Behind the base of a welding robot, a shallow room holds the backs of two large plugs. We need the wall round that room. It comes as two identical pieces that meet at the middle of the top and the bottom, so 600 pieces a year for 300 robots.

- Front: a steel plate, 296 × 208 mm with 6 mm corners, closes the room. The wall ends flush with its edge and stays joined to it for good.
- Back: the base has a flat flange, 300 × 212 mm. A foam strip 9 mm wide runs along its edge, and the wall's rim presses it down to 4 mm.
- The plate's rear face is held 80 mm from the flange by four posts at ±128 and ±85 mm from the centre, 10 mm across flats. The posts take the plug forces.

Grinding dust and weld spatter must stay out.

The wall carries no load but must close tightly on the foam and round the corners. I use 2 mm DC01 sheet, laser-cut and folded, because it bends cleanly and welds to a steel plate.

Each piece is a U with two bends. It leaves the brake freely, which a closed four-sided ring would not. The inside bend radius is 4 mm, so the outside is 6 and follows the plate's corners. Two pieces make 296 × 208 mm.

The depth is 80 − 4 = 76 mm, so the posts decide how far the foam is squeezed, not the fitter. The 2 mm rim lands 2 mm inside the strip's outer edge and leaves 5 mm of foam on the inner side. The posts stand 12 mm clear of the walls.

The two joints and the plate's edge are seam-welded, then the whole cover is powder-coated.

The part in CadQuery (millimetres):

```python
"""Connector box. One of the two halves."""

import cadquery as cq

BOX_W, BOX_H, BOX_T, BOX_BEND = 296, 208, 2, 4
STANDOFF_L = 80
GASKET_SQUEEZED = 4
BOX_DEPTH = STANDOFF_L - GASKET_SQUEEZED

x = BOX_W / 2

inside = (
    cq.Workplane("XY")
    .box(x - BOX_T, BOX_H - 2 * BOX_T, BOX_DEPTH, centered=(False, True, False))
    .edges("|Z and >X")
    .fillet(BOX_BEND)
)

half = (
    cq.Workplane("XY")
    .box(x, BOX_H, BOX_DEPTH, centered=(False, True, False))
    .edges("|Z and >X")
    .fillet(BOX_BEND + BOX_T)
    .cut(inside)
)

result = half
```
